In our rope hoist the planetary reducer sits inside the drum. This part holds the reducer and also supports one end of the turning drum.

z = 0 is the outer face of a 20 mm side plate; z runs into the drum. The plate has a 140 mm bore and six M8 threads on a 160 mm circle. The reducer comes in from outside: body 115 mm across, front face at z = 92, pilot 80 mm, four M10 threads on a 100 mm circle at 45°.

The drum's ball bearing, 130 x 165 x 18, lies from z = 23 to 41. The reducer's shaft locates the drum endways, so the bearing's inner ring must be free to find its own place. From z = 42 the drum's bore is 134 mm and turns round your part. The drum's end disc starts at z = 148, and its 60 mm hub round the shaft at z = 98.

Rope pull is 3.0 kN across the axis, at up to z = 130; torque is 256 N m. 150 a year.

Reducer and drum bearing must share one axis, so pilot, bearing seat and reducer register are turned in one holding, from heavy 6061 tube.

The space decides the walls. An 118 mm bore leaves 1.5 mm round the reducer. The bearing's bore is 130 mm, which leaves a 6 mm wall. Past the seat the outside drops to 128 mm, so the bearing slides on easily and the drum's bore clears it by 3 mm. The rope's 0.39 kN m bends the seat's section with only about 6 MPa.

The shoulder stops at z = 21.5, 1.5 mm short of the bearing, which gives the inner ring room to float. On a seat of 130.00 mm it could still stick: the ring's bore is 129.975 to 130.00 mm, and the aluminium outgrows the ring by 0.04 mm when both are 25 K warmer. So the seat is turned to 129.91 to 129.93 mm. That leaves 0.045 to 0.09 mm of play when cold, which is more than the growth takes up.

A 12 mm end wall with an 80 mm register takes the reducer's four screws. At the other end a 178 x 10 mm flange bolts to the plate from outside.

The model, in CadQuery:

```python
"""Reducer mount. z runs into the drum, but z = 0 is the middle of the hoist: the side plate's outer face is at z = -100."""

import cadquery as cq

RING_HALF = 80
PLATE_T = 20
PLATE_OUT = RING_HALF + PLATE_T
DRUM_BACK = -78
DRUM_BEARING, DRUM_BEARING_Z = (130, 165, 18), DRUM_BACK + 1
DRUM_FLOAT = 1.5  # the reducer's shaft alone locates the drum: the bearing's inner ring finds its place on the mount, this far from the shoulder
DRUM_SLIDE = 0.08  # the seat is this much under the bearing's bore, within 0.01, so that the ring slides even when the aluminium is warm
MOUNT_FLANGE_D, MOUNT_FLANGE_T, MOUNT_PILOT, MOUNT_BORE, MOUNT_CIRCLE, MOUNT_SCREWS = 178, 10, 140, 118, 160, 6
REDUCER_FACE = -8
MOUNT_END = 4
REDUCER_PILOT = 80
REDUCER_CIRCLE = 100

back, seat, shoulder, step = -PLATE_OUT - MOUNT_FLANGE_T, DRUM_BEARING[0] - DRUM_SLIDE, DRUM_BEARING_Z - DRUM_FLOAT, DRUM_BEARING_Z + DRUM_BEARING[2] + 2
flange_r, pilot_r, seat_r = MOUNT_FLANGE_D / 2, (MOUNT_PILOT - 0.05) / 2, seat / 2
nose_r, reducer_r, bore_r = (DRUM_BEARING[0] - 2) / 2, REDUCER_PILOT / 2, MOUNT_BORE / 2

mount = (
    cq.Workplane("XZ")
    .moveTo(bore_r + 1, back)
    .lineTo(flange_r - 1, back)
    .lineTo(flange_r, back + 1)
    .lineTo(flange_r, -PLATE_OUT)
    .lineTo(pilot_r, -PLATE_OUT)
    .lineTo(pilot_r, shoulder - 0.5)
    .lineTo(pilot_r - 0.5, shoulder)
    .lineTo(seat_r, shoulder)
    .lineTo(seat_r, step - 0.5)
    .lineTo(seat_r - 0.5, step)
    .lineTo(nose_r, step)
    .lineTo(nose_r, MOUNT_END - 1)
    .lineTo(nose_r - 1, MOUNT_END)
    .lineTo(reducer_r, MOUNT_END)
    .lineTo(reducer_r, REDUCER_FACE + 0.5)
    .lineTo(reducer_r + 0.5, REDUCER_FACE)
    .lineTo(bore_r - 1, REDUCER_FACE)
    .tangentArcPoint((bore_r, REDUCER_FACE - 1), relative=False)
    .lineTo(bore_r, back + 1)
    .close()
    .revolve(360, (0, 0, 0), (0, 1, 0))
)

mount = (
    mount.copyWorkplane(cq.Workplane("XY", origin=(0, 0, MOUNT_END)))
    .polarArray(REDUCER_CIRCLE / 2, 45, 360, 4)
    .hole(11, MOUNT_END - REDUCER_FACE)
)
mount = (
    mount.copyWorkplane(cq.Workplane("XY", origin=(0, 0, -PLATE_OUT)))
    .polarArray(MOUNT_CIRCLE / 2, 0, 360, MOUNT_SCREWS)
    .hole(9, MOUNT_FLANGE_T)
)

result = mount
```
